Welders watch the arc through a steel screen, 300 mm wide, 205 mm high and 3 mm thick, which weighs 1.3 kg with its glass. It hangs beside a post from a steel collar 60 mm in diameter and 25 mm high, with its upper edge level with the collar's underside and its near edge 30 mm from the post's axis. The piece to be designed joins collar and screen for good; people will grab the screen's far end to swing it, with up to 100 N in any direction. We build twelve machines a year.

The screen is thin, so I support it along its whole upper edge. A bar 300 mm long does that, and its end butts against the collar. It is 25 mm high, the same as the collar, so both welds have full length.

The hard case is a sideways pull at the far end: 100 N × 300 mm = 30 N m. On a bar 8 mm thick the modulus is 267 mm³ and the stress 112 N/mm². At 5 mm it would be about 290 N/mm², and S235 would yield. Up and down, the 25 mm height keeps it to 36 N/mm². A sideways pull at the screen's lower corner also twists the bar: 100 N × 218 mm = 22 N m, or about 50 N/mm² of shear at 8 mm. With the bending that makes an equivalent stress of about 140 N/mm², still well under the 235 N/mm² at which S235 yields.

This is a stock flat, 25 × 8 mm, in mild steel that welds easily to both neighbours. It is sawn to length and needs no holes.

The model, in CadQuery:

```python
"""Screen arm.

The origin is at the collar's side, 30 mm from the post's axis and level with the collar's underside; x runs to the screen's far end, z is up.
"""

import cadquery as cq

SCREEN = (300, 205)
COLLAR_H = 25
SCREEN_ARM_T = 8

result = cq.Workplane("XY").box(
    SCREEN[0], SCREEN_ARM_T, COLLAR_H, centered=(False, True, False)
)
```
